- Lower plate of a spraying drone's body; 200 a year. Millimetres from the body's centre.
- Six 2 mm side strips, 237 out at 0°, 60°…; each has three 20 mm tabs, pitch 70.
- Six arm blocks at 30°, 90°…: M4 at radii 234 and 255, 23 either side.
- M4 spacers: (±138, ±60), (±62, ±200), (231.5, 0).
- Legs at (±172, ±154): four M4 each, 11 out along x and y.
- Tank collar passes through: 255 x 167, corners R41.5, sides bowed R905.5 and R2005.5.
- Batteries 220 x 90 at (0, ±143) need air; 20 mm straps and 28 mm pads at x ±55.
- A well round each battery, 292 x 95 inside with its outer corners cut off, is bonded to this plate and keeps the spray from the electrics.
- M3: (185±33, ±40), (185±33, 66), (185±22, -69), (128, 130±9), (128, -156±9), (0, ±202).
- M6 aerial (-222, 30); lamp lead (-186, 58); 15 mm grommet (168, 112).
- Each arm brings 54 N m; the top plate is 50 above. Wet spray.

An arm's 54 N m over 50 mm pulls this plate with 1.1 kN. Four M4 screws share it, 270 N each, which on 4 x 1.5 mm is 45 MPa of bearing pressure. So 1.5 mm of 7075-T6 is enough, and every feature can be a plain outline for the laser. Bare 7075 pits in the spray, so the plate is anodised after cutting.

The hexagon is 480 mm across its flats, just outside the strips, with its corners cut off beyond the arm screws. Tab slots are 22 x 2.4 mm, so the strips drop in. The middle opening clears the collar by 0.3 mm all round.

Under each battery one window of 80 x 70 mm and two of 28 x 70 mm let air in. The 30 mm bars left between them carry the pads, and slots at the battery's long sides take the straps. Screw holes are 4.5 mm for M4 and 3.4 mm for M3, to take up the tolerance of the many neighbours.

The model, in FreeCAD:

```python
"""Bottom plate."""

import math
import FreeCAD as App
import Part
from FreeCAD import Vector

PLATE_T = 1.5
BODY_FLAT, BODY_CORNER = 240, 261  # from the centre to a side, and to a cut-off corner
STRIP_AT = 237
TAB_PITCH = 70
TAB_SLOT = (22, 2.4)
POST_XY = (138, 60)
SPACER_XY, RIM_SPACER_X = (62, 200), 231.5  # the odd one steadies the top plate's rim
POWER_HATCH = (185, (74, 168), (-82.5, -27.5, 27.5, 82.5))
LINING_WALL = 1.5
LINING_FIT = 0.3
TANK_PLAY = 4  # the full tank swells by 3
ARM_AZIMUTHS = [270, 330, 30, 90, 150, 210]
ROOT_SCREW_R = (234, 255)
ROOT_SCREW_Y = 23
LEG_X = 172
LEG_Y = 154
SOCKET_SCREW_R = 11
TANK_X = 122
TANK_Y = 78
TANK_CROWN, TANK_CORNER = (900, 2000), 36
MAST_X = -222
WHIP_Y = 30
PACK = (220, 90, 48)
PACK_Y = 143
STRAP_X = 55
STRAP_W = 20
INLET_XY = (128, -13)
INLET_SCREW = 9
BOARD_X = POWER_HATCH[0]
BOARD_HOLE = (33, 40)
FUSE_XY = (BOARD_X, -69)
FUSE_SCREW = 22
DRIVER_XY = (BOARD_X, 66)
DRIVER_HOLE = 33
LAMP_XY = (-186, 58)
GROMMET_XY = (168, 112)
HOSE_TEE_Y = 202
CORNERS = [(1, 1), (-1, 1), (-1, -1), (1, -1)]
SIDES = (1, -1)
UP = Vector(0, 0, 1)


def polar(r, degrees):
    return r * math.cos(math.radians(degrees)), r * math.sin(math.radians(degrees))


def tank_plan(inset=0):
    """The tank's outline from above: four crowned sides and round corners."""
    # centres of the crowns on the +x and +y sides
    a = Vector(TANK_X - TANK_CROWN[0], 0, 0)
    b = Vector(0, TANK_Y - TANK_CROWN[1], 0)
    # the corner's centre, where its arc is tangent to both crowns
    ra, rb = TANK_CROWN[0] - TANK_CORNER, TANK_CROWN[1] - TANK_CORNER
    d = (b - a).Length
    u = (b - a) * (1 / d)
    along = (ra**2 - rb**2 + d**2) / (2 * d)
    across = math.sqrt(ra**2 - along**2)
    c = a + u * along + Vector(-u.y, u.x, 0) * across

    to_x, to_y = (c - a).normalize(), (c - b).normalize()
    r = TANK_CORNER - inset
    p = c + to_x * r
    m = c + (to_x + to_y).normalize() * r
    q = c + to_y * r
    x, y = TANK_X - inset, TANK_Y - inset
    ring = [
        (x, 0), (p.x, p.y), (m.x, m.y), (q.x, q.y),
        (0, y), (-q.x, q.y), (-m.x, m.y), (-p.x, p.y),
        (-x, 0), (-p.x, -p.y), (-m.x, -m.y), (-q.x, -q.y),
        (0, -y), (q.x, -q.y), (m.x, -m.y), (p.x, -p.y),
    ]
    ring = [Vector(i, j, 0) for i, j in ring]
    arcs = [Part.Arc(ring[k - 1], ring[k], ring[k + 1]).toShape() for k in range(0, 16, 2)]
    return Part.Face(Part.Wire(arcs))


ROOT_SCREWS = [tuple(App.Rotation(UP, az).multVec(Vector(r, side * ROOT_SCREW_Y, 0)))[:2] for az in ARM_AZIMUTHS for r in ROOT_SCREW_R for side in SIDES]
POSTS = [(i * POST_XY[0], j * POST_XY[1]) for i, j in CORNERS]
SPACERS = [(i * SPACER_XY[0], j * SPACER_XY[1]) for i, j in CORNERS] + [(RIM_SPACER_X, 0)]
LEG_POSTS = [(i * LEG_X, j * LEG_Y) for i, j in CORNERS]
LEG_SCREWS = [(u + x, v + y) for u, v in LEG_POSTS for x, y in (polar(SOCKET_SCREW_R, 90 * k) for k in range(4))]
BOARD_SCREWS = [(BOARD_X + i * BOARD_HOLE[0], j * BOARD_HOLE[1]) for i, j in CORNERS]
INLET_SCREWS = [(INLET_XY[0], j * PACK_Y + INLET_XY[1] + side * INLET_SCREW) for j in SIDES for side in SIDES]
DRIVER_SCREWS = [(DRIVER_XY[0] + side * DRIVER_HOLE, DRIVER_XY[1]) for side in SIDES]
HOSE_TEE_SCREWS = [(0, side * HOSE_TEE_Y) for side in SIDES]
FUSE_SCREWS = [(FUSE_XY[0] + side * FUSE_SCREW, FUSE_XY[1]) for side in SIDES]
BOTTOM_HOLES = {4.5: ROOT_SCREWS + POSTS + SPACERS + LEG_SCREWS, 3.4: BOARD_SCREWS + INLET_SCREWS + FUSE_SCREWS + DRIVER_SCREWS + HOSE_TEE_SCREWS, 6.6: [(MAST_X, WHIP_Y), LAMP_XY], 15: [GROMMET_XY]}


def collar_plan(grow):
    return tank_plan(-TANK_PLAY - grow)


def round_corners(prism, radius):
    """Fillet the upright edges of a prism as thick as the plate."""
    return prism.makeFillet(radius, [e for e in prism.Edges if e.BoundBox.ZLength > PLATE_T / 2])


def slot(between, width):
    """A cutter for a slot along x, by the distance between its end centres."""
    x, r = between / 2, width / 2
    wire = Part.Wire([
        Part.LineSegment(Vector(-x, -r, 0), Vector(x, -r, 0)).toShape(),
        Part.Arc(Vector(x, -r, 0), Vector(x + r, 0, 0), Vector(x, r, 0)).toShape(),
        Part.LineSegment(Vector(x, r, 0), Vector(-x, r, 0)).toShape(),
        Part.Arc(Vector(-x, r, 0), Vector(-x - r, 0, 0), Vector(-x, -r, 0)).toShape(),
    ])
    return Part.Face(wire).extrude(UP * PLATE_T)


def window(x, y, length, width, radius):
    """A cutter for a rounded rectangle centred on x, y."""
    box = Part.makeBox(length, width, PLATE_T, Vector(x - length / 2, y - width / 2, 0))
    return round_corners(box, radius)


def plate_blank():
    """A hexagon with its corners cut off, then rounded."""
    half_side = 2 * BODY_CORNER - math.sqrt(3) * BODY_FLAT
    r = math.hypot(BODY_FLAT, half_side)
    half_angle = math.degrees(math.atan2(half_side, BODY_FLAT))
    points = [Vector(*polar(r, az + turn), 0) for az in range(0, 360, 60) for turn in (-half_angle, half_angle)]
    outline = Part.makePolygon(points + points[:1])
    return round_corners(Part.Face(outline).extrude(UP * PLATE_T), 6)


cutters = [collar_plan(LINING_WALL + LINING_FIT).extrude(UP * PLATE_T)]

tab_slot = slot(TAB_SLOT[0] - TAB_SLOT[1], TAB_SLOT[1]).rotated(Vector(0, 0, 0), UP, 90)
for az in range(0, 360, 60):
    for y in (-TAB_PITCH, 0, TAB_PITCH):
        cutters.append(tab_slot.translated(Vector(STRIP_AT, y, 0)).rotated(Vector(0, 0, 0), UP, az))

for d, places in BOTTOM_HOLES.items():
    for x, y in places:
        cutters.append(Part.makeCylinder(d / 2, PLATE_T, Vector(x, y, 0)))

strap_slot = slot(STRAP_W, TAB_SLOT[1])
for i, j in CORNERS:  # slots for the straps
    for side in SIDES:
        y = j * PACK_Y + side * (PACK[1] + TAB_SLOT[1]) / 2
        cutters.append(strap_slot.translated(Vector(i * STRAP_X, y, 0)))

for j in SIDES:  # air for the packs
    cutters.append(window(0, j * PACK_Y, 2 * STRAP_X - STRAP_W - 10, PACK[1] - 20, 12))
    for i in SIDES:
        cutters.append(window(i * (PACK[0] - 52) / 2, j * PACK_Y, 28, PACK[1] - 20, 12))

result = plate_blank().cut(cutters)
Part.show(result)
```
